Five cables cross the floor of a pallet shuttle in a low duct, then turn upward close to a pair of running gears. Something must hold them there. Take the plane that the cables should lie against as x = 0, the middle of the row as y = 0, and heights from the floor.

- Cables: 4 to 5 mm thick, side by side, 23 mm over all, on the -x side. The first of them starts to bend away, across x = 0, at a height of 73 mm.
- Gears: from x = 14 onward. The nearer one lies at y above 10, heights 23 to 75; the larger one at y above 57, heights 1.5 to 96.5.
- Battery: its face is at y = -14.
- The floor is 4 mm steel and can be tapped.
- A hand may tug the cables with 50 N.
- Vibration, and -25 °C.
- One for each shuttle, 300 a year.

A simple angle does this job: an upright back for the cables and a foot on the floor. It is laser cut from 4 mm S235 and bent once.

The back is 24 mm wide, enough for the row of five, and stays 2 mm off the battery. Being 4 mm thick, it leaves 10 mm to the gears. It stands 68 mm high, so cable ties can hold the bundle at two heights before the first cable bends away at 73.

The foot runs 24 mm toward the gears, low enough to pass beneath the nearer one and well short of the larger, and leaves the cables' side free. Two M4 screws hold it, 12 mm apart.

A 50 N tug at the top bends the back to 50 x 68 / 64 = 53 MPa, so it springs back instead of leaning into the gears.

The model, in OpenSCAD:

```openscad
// Cable stay.

$fn = 96;

SIDES = [-1, 1];
ENDS = SIDES;
// Thread size, clearance hole diameter
METRIC = [[3, 3.4], [4, 4.5], [5, 5.5], [6, 6.6], [8, 9], [12, 13.5]];
STAY_W = 24;
STAY_H = 68;
STAY_T = 4;
STAY_FOOT = 24;
STAY_SCREW = [17, 6];
STAY_BOLTS = [for (s = ENDS) [STAY_SCREW[0], s * STAY_SCREW[1]]];
eps = 0.01;

function clear(d) = lookup(d, METRIC);

function arc(c, r, from, to, n = $fn / 4) =
    [for (i = [0:n]) let (a = from + (to - from) * i / n) c + r * [cos(a), sin(a)]];

module drilled(d, depth, points) {
    for (p = points)
        translate([p[0], p[1], -eps])
            cylinder(d = d, h = depth + 2 * eps);
}

// Section of a sheet bent at an inside radius t.
module folded(foot, height, t) {
    bend = [2 * t, 2 * t];
    polygon(concat(
        [[foot, 0]],
        arc(bend, 2 * t, 270, 180),
        [[0, height], [t, height]],
        arc(bend, t, 180, 270),
        [[foot, t]]
    ));
}

// Its back lies at x = 0, and its foot runs toward +X.
module floor_angle(foot, height, width, t, bolts) {
    difference() {
        rotate([90, 0, 0])
            linear_extrude(width, center = true)
                folded(foot, height, t);
        drilled(clear(4), t, bolts);
    }
}

floor_angle(STAY_FOOT, STAY_H, STAY_W, STAY_T, STAY_BOLTS);
```
